- One of two posts that hold a solar roof over a carrier's deck.
- Datum: the centre of its lower joint; y forward, z up.
- Below, it continues an upright foot, 30 mm square, whose top face is cut 6.5° from level and rises toward the front.
- Above, it carries a level roof rail, whose underside is at z = 1,116. The middle of the seat is 258 mm behind the datum.
- A sheet gusset is screwed to its rear face with two M6 screws, 60 and 195 mm down from the top of that face. The inside can't be reached.
- Loads: 130 N of roof weight at the top, and gusts of 210 N up or down that act up to 440 mm behind it.
- Trays stand close on both sides.
- Outdoors. 60 a year.

Rail and foot are offset by 258 mm over a height of 1,116 mm, so the post leans back 13°. One straight tube does it, with a single kink at the foot.

A gust 698 mm behind the joint gives 147 N m, and the roof's weight adds 34 N m. A 30 × 30 × 2.5 tube in S355 has 2.1 cm³, so it works at 86 MPa. It continues the foot's outline and takes no more room between the trays.

The lower end is mitred 6.5°, half the lean. The foot's cut matches it, so both faces are the same size and the weld runs evenly round. The upper end is mitred 13°, which makes it level under the rail.

The gusset's screws need threads in a closed tube. Two countersunk 9 mm holes in the rear wall take M6 rivet nuts, which lie flush so that the gusset sits flat.

The part in FreeCAD (millimetres):

```python
"""Post. The origin is the brief's datum, but z runs up along the leaning tube, x points forward, square to it, and y to the left."""

import math

import FreeCAD as App
import Part
from FreeCAD import Vector

RIVET_D = 9
RIVET_SINK = 11
POST = 30
POST_WALL = 2.5
KINK_Z = 856
LEAN = 13
ROOF_Z = 1972
GUSSET_SCREWS = (60, 195)
X = Vector(1, 0, 0)


def rivet_holes(shape, starts, way):
    sink = (RIVET_SINK - RIVET_D) / 2  # 90 degree countersink
    for start in starts:
        shape = shape.cut(Part.makeCone(RIVET_SINK / 2, RIVET_D / 2, sink, start, way))
        shape = shape.cut(Part.makeCylinder(RIVET_D / 2, 6 - sink, start + way * sink, way))
    return shape


def rounded_bar(w, h, r, z0, z1):
    bar = Part.makeBox(w, h, z1 - z0, Vector(-w / 2, -h / 2, z0))
    return bar.makeFillet(r, [e for e in bar.Edges if e.BoundBox.ZLength > (z1 - z0) / 2])


def tube(w, h, wall, z0, z1, start=0, end=0):
    """Cold-formed tube along z, w across x; the ends are mitred about y."""
    outside = rounded_bar(w, h, 2 * wall, z0 - w, z1 + w)
    inside = rounded_bar(w - 2 * wall, h - 2 * wall, wall, z0 - w, z1 + w)
    low = w * math.tan(math.radians(start))
    high = w * math.tan(math.radians(end))
    outline = Part.makePolygon([
        Vector(-w, -h, z0 - low),
        Vector(w, -h, z0 + low),
        Vector(w, -h, z1 + high),
        Vector(-w, -h, z1 - high),
        Vector(-w, -h, z0 - low),
    ])
    mitred = Part.Face(outline).extrude(Vector(0, 2 * h, 0))
    return outside.cut(inside).common(mitred)


TUBES = {
    "post": (POST, POST, POST_WALL, 0, (ROOF_Z - KINK_Z) / math.cos(math.radians(LEAN)), -LEAN / 2, -LEAN),
}
GUSSET_S = TUBES["post"][4] + POST / 2 * math.tan(math.radians(LEAN))  # top of the post's rear face

part = tube(*TUBES["post"])
part = rivet_holes(part, [Vector(-POST / 2, 0, GUSSET_S - down) for down in GUSSET_SCREWS], X)

result = part
Part.show(result)
```
